The drone's nose needs a dark, smooth front panel that hides the frame behind it and leaves the sensors a free view.

It lies in a recess 149 mm wide, 229 mm high and 2 mm deep, with 18.5 mm corner radii. From the recess's centre, seen from the front, these come through flush with the surface:

- a camera barrel, 48 mm in diameter, 33 left and 70 up;
- a clear lamp window, 64 x 22 mm with round ends, 34 down;
- a radar face, 39 x 37 mm with 3 mm corners, 90 down.

Neither camera nor radar may look through the panel. It sees sun, spray and a wash brush, but carries no load. One per aircraft, 100 a year.

Dark acrylic gives the gloss and stands sunlight, and a laser cuts the outline and openings in one pass with clean edges and no tool.

The sheet is 2 mm thick, so it finishes flush in its recess. At 148 x 228 mm with 18 mm corners it has 0.5 mm of room all round, for adhesive and for growing in the sun.

The three openings are 0.3 mm larger all round than what stands in them: 48.6 mm for the camera, 64.6 x 22.6 mm for the lamp window and 39.6 x 37.6 mm for the radar. That is enough for assembly and small enough to seal with silicone. Camera and radar thus look out past the sheet.

The narrowest strip, 5.2 mm, lies under the radar opening. It is fragile in the hand, but the recess supports it once the panel is bonded in.

The model, in FreeCAD:

```python
"""Nose glass. The recess's centre is at x = 0, z = 517, with z up; the front face lies at y = 0 and looks toward -y."""

import FreeCAD as App
import Part
from FreeCAD import Vector

NOSE_LOW = 386
NOSE_TOP = 648
NOSE_MID = (NOSE_LOW + NOSE_TOP) / 2
GLASS_W = 148
GLASS_H = 228
GLASS_R = 18
GLASS_T = 2
CAMERA_AT, CAMERA_D, OVAL_AT, OVAL, RADAR_AT, RADAR = (-33, 587), 48, (0, 483), (64, 22), (0, 427), (39, 37)
Y = Vector(0, 1, 0)


def rounded_plate(at, width, height, radius):
    x, z = at
    plate = Part.makeBox(width, GLASS_T, height, Vector(x - width / 2, 0, z - height / 2))
    corners = [e for e in plate.Edges if e.BoundBox.YLength > GLASS_T / 2]
    return plate.makeFillet(radius, corners)


def slot(at, width, height):
    x, z = at
    r = height / 2
    left, right = x - width / 2 + r, x + width / 2 - r
    a, b = Vector(left, 0, z - r), Vector(right, 0, z - r)
    c, d = Vector(right, 0, z + r), Vector(left, 0, z + r)
    outline = Part.Wire([
        Part.LineSegment(a, b).toShape(),
        Part.Arc(b, Vector(right + r, 0, z), c).toShape(),
        Part.LineSegment(c, d).toShape(),
        Part.Arc(d, Vector(left - r, 0, z), a).toShape(),
    ])
    return Part.Face(outline).extrude(Y * GLASS_T)


def nose_windows(play):
    camera = Part.makeCylinder(CAMERA_D / 2 + play, GLASS_T, Vector(CAMERA_AT[0], 0, CAMERA_AT[1]), Y)
    oval = slot(OVAL_AT, OVAL[0] + 2 * play, OVAL[1] + 2 * play)
    radar = rounded_plate(RADAR_AT, RADAR[0] + 2 * play, RADAR[1] + 2 * play, 3 + play)
    return [camera, oval, radar]


def make_nose_glass():
    glass = rounded_plate((0, NOSE_MID), GLASS_W, GLASS_H, GLASS_R)
    for window in nose_windows(0.3):
        glass = glass.cut(window)
    return glass


result = make_nose_glass()
Part.show(result)
```
